A ring is wanted that seals a plastic hose barb to the end of a glass tube. There are two in each condenser, 4,000 a year.

All sizes are about the common axis. The glass rim has an 8.5 mm bore and is 14 mm outside, with edges rounded to 0.4 mm. Facing it is the barb's flat flange, 11.6 mm across. From the flange a 7.8 mm spigot passes through the ring into the glass. An 8.1 mm bead on the spigot, starting 2.1 mm from the flange, should keep the ring on the barb when the fitting is taken apart.

A hand-tightened cap presses the flange towards the glass, 2.5 mm per turn, with no other stop. The screw thread inside that cap leaves 12.3 mm to pass over the ring. Cooling water is at 0.5 bar and under 100 °C; autoclaving is at 121 °C.

The ring has to stay springy after steam at 121 °C and meets only water, so silicone sheet of about 70 Shore A suits. A flat ring needs no mould: a steel-rule die cuts hole and outline in one stroke.

It is 2 mm thick, which fits between flange and bead. Squeezed by a fifth, to 1.6 mm, it takes up small errors in the glass rim. That last 0.4 mm is 58° of cap turn, so the user feels the resistance build rather than meet a sudden stop.

The hole is 7.2 mm, so the ring stretches 8% onto the spigot and stays behind the bead. The spigot also stops it from being pushed into the bore. The outside is 11.6 mm, the same as the flange, and passes the cap's thread. The ring is then 2.2 mm wide, a little more than its thickness, so it cuts cleanly and lies flat.

The model, in build123d:

```python
"""Gasket."""

from build123d import *

FLANGE_R = 5.8
GASKET_T = 2
GASKET_HOLE_R = 3.6

with BuildPart() as gasket:
    with BuildSketch():
        Circle(FLANGE_R)
        Circle(GASKET_HOLE_R, mode=Mode.SUBTRACT)
    extrude(amount=GASKET_T)

result = gasket.part
```
